One upright of the fork in which the robot's camera tilts also carries the tilt motor. Origin on the tilt axis at the face toward the camera; x rearward, y up, z outward.

A 688 bearing (8 × 16 × 5, inner ring 10.6 across) enters from the camera side. The stepper lies on the same side, its axis 60.4 mm behind at the same height. It has a 22 mm pilot, and M3 threads 4.5 deep on a 26 mm square. It must slide 1.5 mm each way to tension the belt. The pulley's hub starts at z 10.5.

The foot stands on a plate at y −31.7. Screws M4 rise 5.2 mm out of it at x −8 and 72, and 3 mm dowels equally high at x 2 and 62, whose spacing may be 0.08 off. All four stand at z 4.75.

Stay between x −22 and 100, below y 40. Belt pull is about 35 N. 40 a year, indoors.

Belt and bearing run well only if the shaft and the motor stand parallel. I therefore mill this from flat 6061-T6 bar and cut the bearing seat and the motor's pilot slot in one set-up.

At 9.5 mm thick it stays 1 mm off the pulley's hub and has room for threads in its lower edge. The seat is 16.01 mm across and 5.1 deep, which leaves the shaft 0.1 mm of end play at this end. A 13 mm hole behind it clears the inner ring.

The pilot and the four screws sit in slots 3 mm longer than they are wide. Counterbores 3.2 deep leave 6.3 mm under the heads, so M3 × 10 screws enter the motor by 3.7 mm and don't bottom.

On the foot the front dowel has a round hole of 3.02 mm, which places the bearing. The rear one has a slot 4 mm long, so it only squares the cheek, and the spacing error does no harm.

The part in build123d (millimetres):

```python
"""Motor cheek."""

import math
from build123d import *

CLEAR = {3: 3.4, 4: 4.5, 5: 5.5, 6: 6.6, 8: 9}  # clearance holes
PITCH = {3: 0.5, 4: 0.7, 5: 0.8, 6: 1, 8: 1.25, 10: 1.5}
BAND_Z = (1058, 1117)
TILT_Z = sum(BAND_Z) / 2
X, Y, Z = Vector(1, 0, 0), Vector(0, 1, 0), Vector(0, 0, 1)
SIDES = (-1, 1)
CUT = Mode.SUBTRACT
ON_FLOOR = (Align.CENTER, Align.CENTER, Align.MIN)


def grid(dx, dy, x=0, y=0):
    return [(x + i * dx / 2, y + j * dy / 2) for j in SIDES for i in SIDES]


def at_z(points, z):
    return [(x, y, z) for x, y in points]


def facing(point, way):
    """A place whose z axis points the given way."""
    return Location(Plane(point, z_dir=way))


def outline(plane, points, radius=0):
    """A polygon as a sketch, with rounded corners if a radius is given."""
    with BuildSketch(plane) as sketch:
        with BuildLine():
            Polyline(*points, close=True)
        make_face()
        if radius:
            fillet(sketch.vertices(), radius)
    return sketch.sketch


def prism(plane, points, start, end, mode=Mode.ADD, radius=0):
    extrude(outline(plane.offset(start), points, radius), amount=end - start, dir=plane.z_dir, mode=mode)


def bosses(points, way, diameter, length, mode=Mode.ADD):
    with Locations(*[facing(p, way) for p in points]):
        Cylinder(diameter / 2, length, align=ON_FLOOR, mode=mode)


def holes(points, way, diameter, depth):
    bosses(points, way, diameter, depth, CUT)


def tap_depths(size, thread):
    """Core diameter, and the depth to which it is drilled under a blind thread."""
    return round(size - PITCH[size], 1), thread + 3 * PITCH[size]


def drilled(points, way, diameter, depth):
    """Blind holes, with the drill's point under them."""
    holes(points, way, diameter, depth)
    with Locations(*[facing(Vector(p) + way * depth, way) for p in points]):
        Cone(diameter / 2, 0, 0.3 * diameter, align=ON_FLOOR, mode=CUT)


def tapped(points, way, size, thread):
    """Blind threads, with the core hole under them."""
    holes(points, way, size, thread)
    drilled(points, way, *tap_depths(size, thread))


LEAD = 0.5  # lead-in chamfer on bores, pilots and shaft ends
SLIDING = 0.01
PIN_D = 3
MOTOR_BEARING, WHEEL_BEARING = (8, 22, 7, 12.5), (20, 42, 12, 27)  # 608 (C3) and 6004: bore, outside, width, inner ring
TILT_BEARING = (8, 16, 5, 10.6)
MOTOR_SEAT_D, WHEEL_SEAT_D, TILT_SEAT_D = (size[1] + SLIDING for size in (MOTOR_BEARING, WHEEL_BEARING, TILT_BEARING))
BELT_SET = 3  # each stepper slides so far in its slots, to take the belt and to tension it
HEAD_PLATE_Z = 1051
HEAD_PLATE_T = 4.76
HEAD_PLATE_TOP = HEAD_PLATE_Z + HEAD_PLATE_T
STEPPER_HOLES = 26
STEPPER_PILOT = 22
BELT_PITCH = 2
PINION_TEETH = 16
TILT_TEETH = 60
TILT_BELT = 200


def belt_centres(teeth, length):
    """Distance between the pinion and a pulley of so many teeth."""
    big, small, c = teeth * BELT_PITCH / math.tau, PINION_TEETH * BELT_PITCH / math.tau, length / 4
    for _ in range(20):
        a = math.asin((big - small) / c)
        c = (length - big * (math.pi + 2 * a) - small * (math.pi - 2 * a)) / (2 * math.cos(a))
    return round(c, 2)


TILT_CENTRES = belt_centres(TILT_TEETH, TILT_BELT)
CHEEK_T = 9.5
CHEEK_BORE = 13
CHEEK_THREAD = 8
CHEEK_R = 4
CHEEK_H = TILT_Z - HEAD_PLATE_TOP  # the tilt axis over the plate
MOTOR_CHEEK = (-16, 82, 20)
MOTOR_CHEEK_FEET = (-8, 72)
DOWEL_IN = 10
DOWEL_DEPTH = 8
DOWEL_LOOSE = PIN_D + 0.02
DOWEL_SLOT = (4, PIN_D + 0.03, 6)  # length, width, depth: the front dowel places the cheek, the rear one only squares it
TILT_SEAT_L = TILT_BEARING[2] + 0.1  # leaves the shaft its end play
TILT_MOTOR_SCREWS, COUNTERBORE = grid(STEPPER_HOLES, STEPPER_HOLES, TILT_CENTRES), (6, 3.2)


def dowels(feet):
    return feet[0] + DOWEL_IN, feet[1] - DOWEL_IN


def through(points, diameter, thickness):
    holes(at_z(points, 0), Z, diameter, thickness)


def belt_slots(points, width, start, end, angle=0):
    """Slots that let a stepper slide."""
    with BuildSketch(Plane.XY.offset(start)) as sketch:
        with Locations(*points):
            SlotCenterToCenter(BELT_SET, width, rotation=angle)
    extrude(sketch.sketch, amount=end - start, mode=CUT)


def mouth(point, way, diameter):
    """The lead-in chamfer of a bore."""
    with Locations(facing(point, way)):
        Cone(diameter / 2 + LEAD, diameter / 2, LEAD, align=ON_FLOOR, mode=CUT)


def cheek_outline(size):
    start, end, top = size
    return [(start, -CHEEK_H), (end, -CHEEK_H), (end, top), (start, top)]


def cheek(size, feet, seat_z, way):
    """A plate on the tilt axis, which is z; x points rearward and y up."""
    prism(Plane.XY, cheek_outline(size), 0, CHEEK_T, radius=CHEEK_R)
    through([(0, 0)], CHEEK_BORE, CHEEK_T)
    holes([(0, 0, seat_z)], way, TILT_SEAT_D, TILT_SEAT_L)
    mouth((0, 0, seat_z), way, TILT_SEAT_D)
    tapped([(x, -CHEEK_H, CHEEK_T / 2) for x in feet], Y, 4, CHEEK_THREAD)
    front, rear = [(x, -CHEEK_H, CHEEK_T / 2) for x in dowels(feet)]
    drilled([front], Y, DOWEL_LOOSE, DOWEL_DEPTH)
    with BuildSketch(Plane(rear, X, Y)) as slot:
        SlotOverall(*DOWEL_SLOT[:2])
    extrude(slot.sketch, amount=DOWEL_SLOT[2], mode=CUT)


with BuildPart() as plate:
    cheek(MOTOR_CHEEK, MOTOR_CHEEK_FEET, 0, Z)
    belt_slots([(TILT_CENTRES, 0)], STEPPER_PILOT + 0.2, 0, CHEEK_T)
    belt_slots(TILT_MOTOR_SCREWS, CLEAR[3], 0, CHEEK_T)
    belt_slots(TILT_MOTOR_SCREWS, COUNTERBORE[0], CHEEK_T - COUNTERBORE[1], CHEEK_T)

result = plate.part
```
